- Task: lead a cleaning robot's fan air to the louvres in its left side without leaks into the electronics.
- Datum: robot's centre on the floor; x left, y aft, z up.
- Fan nozzle: faces left at x 80, centred y −1, z 41; 13 mm wide, 15 mm high. 3 mm foam goes between, to be squeezed to 2 mm.
- Louvres: y 52 to 76, z 49 to 64.4, in a round wall of about 159 mm inner radius.
- In the way: a wheel cover (x over 98.7; y under 49.8 as far as x 124.3, under 39.3 beyond); a moving roller housing that rises to z 46 behind y 9; another duct (x under 70, but for a screw lug of 6 mm radius round (75.5, 63)); the dust bin's wall behind y 73 as far as x 97, slanting aft from there.
- Ahead of y 9 the room is free down to z 31, as far as the fan's screw lug, 3.2 mm in radius round (86.5, −17). Leads pass above z 68.
- A flat lid, 1.8 mm thick, will be welded on top.
- Screw posts: (94, −17) and (135, 44.3), tops z 63, for 2.9 mm thread-forming screws.
- 60,000 a year.

The nozzle sits low, the roller housing blocks the direct way, and the louvres lie behind the wheel. So the air first rises in a shaft, then runs aft over the housing and turns out behind the wheel cover.

I mould this in ABS with 1.6 mm walls, open at the top for the lid. The run's floor is at z 47, which leaves 1 mm over the housing at its highest. The top is at z 65, and with its lid the duct stays under the leads.

The shaft is about 13 by 17 mm inside, or 2.2 cm², against 1.95 cm² at the nozzle. The run is about 24 by 16 mm, but where it turns behind the wheel cover it narrows to about 15 mm, or 2.4 cm². That is still more than the shaft has, and past the turn the air slows down before the louvres. The port is a plain 13 by 15 mm hole in the shaft's side, 2 mm from the nozzle and 0.5 mm higher.

The last run's walls lean 4°, because the mould's halves shut on each other at its open mouth. The mouth ends on a 158.4 mm radius, less than 1 mm short of the louvred wall. The gap is 0.5 mm at the lid and 0.9 mm at the floor, about 0.6 cm² in all, against 2.7 cm² in the louvres' four 2.8 mm slots. Left open, it would let nearly a fifth of the air leak into the electronics, which the task forbids. So once the lid is welded on, self-adhesive foam rubber tape, 1 mm thick and 8 mm wide, goes round the outside of the mouth and its lid. It stands 2 mm past the edge, about twice the widest gap, and bends against the wall. The mouth is cut at a slant, so the tape is laid in four strips. The lid's strip comes last and covers the ends of the side ones, because the louvred wall is lowered past the mouth and meets that strip first. Its top is at z 67.8, still under the leads.

The part in FreeCAD (millimetres):

```python
"""Exhaust duct."""

import math

import FreeCAD as App
import Part
from FreeCAD import Vector

WALL = 2.2  # of the large mouldings
DRAFT = 0.6
THIN_COVE = 0.8
SHUT_OFF = 4  # lean of the edges at which the halves of a mould shut on each other
CLEAR = 3.3
BOSS_D = 6.4
LUG = 2  # thickness under a screw's head
BODY_R = 161.5
DECK_TOP = 31
VENT_Y = (52, 76)
WELL_X = (100.5, 122.5, 138)
SHROUD_WALL = 1.8
FAN, FAN_R, FAN_Z = (52, -23), 30, (32, 50)
NOZZLE_X = 28
NOZZLE = (13, 15)
EXHAUST_Z, EXHAUST_WALL, EXHAUST_SCREWS = (47, 65), 1.6, [(94, -17), (135, 44.3)]
SEAL_T = 3
SEAL_SQUEEZE = 1


def slot(a, b, width, z0, z1):
    """An upright slot-shaped pad; b lies beyond a along y."""
    r = width / 2
    x, ya, yb = a[0], a[1], b[1]
    edges = [
        Part.LineSegment(Vector(x + r, ya, z0), Vector(x + r, yb, z0)).toShape(),
        Part.Arc(Vector(x + r, yb, z0), Vector(x, yb + r, z0), Vector(x - r, yb, z0)).toShape(),
        Part.LineSegment(Vector(x - r, yb, z0), Vector(x - r, ya, z0)).toShape(),
        Part.Arc(Vector(x - r, ya, z0), Vector(x, ya - r, z0), Vector(x + r, ya, z0)).toShape(),
    ]
    return Part.Face(Part.Wire(edges)).extrude(Vector(0, 0, z1 - z0))


def polygon(points):
    return Part.Face(Part.makePolygon(points + points[:1]))


def tapered(corners, z0, z1):
    """The counter-clockwise polygon drawn from z0 to z1, narrowing as it goes. The walls of the last run lean more."""
    walls = []
    for (xa, ya), (xb, yb) in zip(corners, corners[1:] + corners[:1]):
        length = math.hypot(xb - xa, yb - ya)
        nx, ny = (ya - yb) / length, (xb - xa) / length  # points inwards
        lean = SHUT_OFF if (xa + xb) / 2 > WELL_X[1] else DRAFT
        shift = abs(z1 - z0) * math.tan(math.radians(lean))
        walls.append((nx, ny, nx * xa + ny * ya + shift))
    wide = [Vector(x, y, z0) for x, y in corners]
    narrow = []
    for (ax, ay, ad), (bx, by, bd) in zip(walls[-1:] + walls[:-1], walls):
        det = ax * by - ay * bx
        narrow.append(Vector((ad * by - bd * ay) / det, (ax * bd - bx * ad) / det, z1))
    faces = [polygon(wide), polygon(narrow)]
    for i in range(len(wide)):
        faces.append(polygon([wide[i - 1], wide[i], narrow[i], narrow[i - 1]]))
    return Part.makeSolid(Part.makeShell(faces))


NOZZLE_Y, NOZZLE_Z, EXHAUST_X = FAN[1] + FAN_R - 8, sum(FAN_Z) / 2 + 0.5, FAN[0] + NOZZLE_X + SEAL_T - SEAL_SQUEEZE - 0.25


def riser_plan(inset=0.0):
    """The shaft in which the air rises from the fan's nozzle."""
    x0, x1 = EXHAUST_X + inset, WELL_X[0] - SHROUD_WALL - 0.5 - inset
    y0, y1 = NOZZLE_Y - 11 + inset, NOZZLE_Y + 9.8 - inset
    return [(x0, y0), (x1, y0), (x1, y1), (x0, y1)]


def exhaust_plan(inset=0.0):
    """From the riser aft over the roller, then out behind the wheel to the louvres."""
    x, y, slant = WELL_X[0] - SHROUD_WALL - 0.5 - inset, NOZZLE_Y + 9.8 + inset, 0.4 * inset
    return riser_plan(inset)[:2] + [
        (x, VENT_Y[0] - 1.6 + inset), (170, VENT_Y[0] - 1.6 + inset), (170, VENT_Y[1] + 1.6 - inset), (110 + slant / 2, VENT_Y[1] + 1.6 - inset),
        (99 + slant / 2, 72.4 - inset), (92 + slant, 72.4 - inset), (71 + inset, 48 - slant), (71 + inset, y), (EXHAUST_X + inset, y)]


def exhaust_form(inset=0.0):
    """The whole plan drawn down to the deck, less all that lies under the floor behind the riser."""
    top, floor, deck = EXHAUST_Z[1], EXHAUST_Z[0] + inset, DECK_TOP + inset
    back, low, slope = riser_plan(inset)[2][1], deck - 1, math.tan(math.radians(DRAFT))
    under = polygon([Vector(60, back - (top - floor) * slope, floor), Vector(60, back - (top - low) * slope, low),
                     Vector(60, 90, low), Vector(60, 90, floor)]).extrude(Vector(120, 0, 0))
    return tapered(exhaust_plan(inset), top, deck).cut(under)


def exhaust_body():
    r, height = BODY_R - WALL - 0.9, EXHAUST_Z[1] - DECK_TOP  # foam tape round the mouth closes the gap to the louvred wall
    return exhaust_form().common(Part.makeCone(r - height * math.tan(math.radians(DRAFT)), r, height, Vector(0, 0, DECK_TOP)))


def exhaust_room():
    """The air's way, with its inside corners rounded. The mouth stays sharp, and the far end is open."""
    floor, deck = EXHAUST_Z[0] + EXHAUST_WALL, DECK_TOP + EXHAUST_WALL
    plan, riser = exhaust_plan(EXHAUST_WALL), riser_plan(EXHAUST_WALL)
    form = exhaust_form(EXHAUST_WALL)
    uprights = riser + plan[7:10]
    corners = []
    for edge in form.Edges:
        c = edge.CenterOfMass
        if edge.BoundBox.ZLength > 1:
            if any(math.hypot(c.x - x, c.y - y) < 0.6 for x, y in uprights):
                corners.append(edge)
        elif abs(c.z - deck) < 0.01:
            corners.append(edge)
        elif abs(c.z - floor) < 0.01 and c.y > riser[2][1] and c.x < 160:
            corners.append(edge)
    return form.makeFillet(THIN_COVE, corners)


def exhaust_port():
    return Part.makeBox(EXHAUST_WALL + 1.5, NOZZLE[0], NOZZLE[1],
                        Vector(EXHAUST_X - 1, NOZZLE_Y - NOZZLE[0] / 2, NOZZLE_Z - NOZZLE[1] / 2))


top = EXHAUST_Z[1]
lugs = [slot((x, y), (x, y + way), BOSS_D, top - LUG, top) for (x, y), way in zip(EXHAUST_SCREWS, (6, 7))]
exhaust = exhaust_body().multiFuse(lugs).removeSplitter()
exhaust = exhaust.cut(exhaust_room()).cut(exhaust_port())
for x, y in EXHAUST_SCREWS:
    exhaust = exhaust.cut(Part.makeCylinder(CLEAR / 2, LUG + 2, Vector(x, y, top - LUG - 1)))

result = exhaust.removeSplitter()
Part.show(result)
```
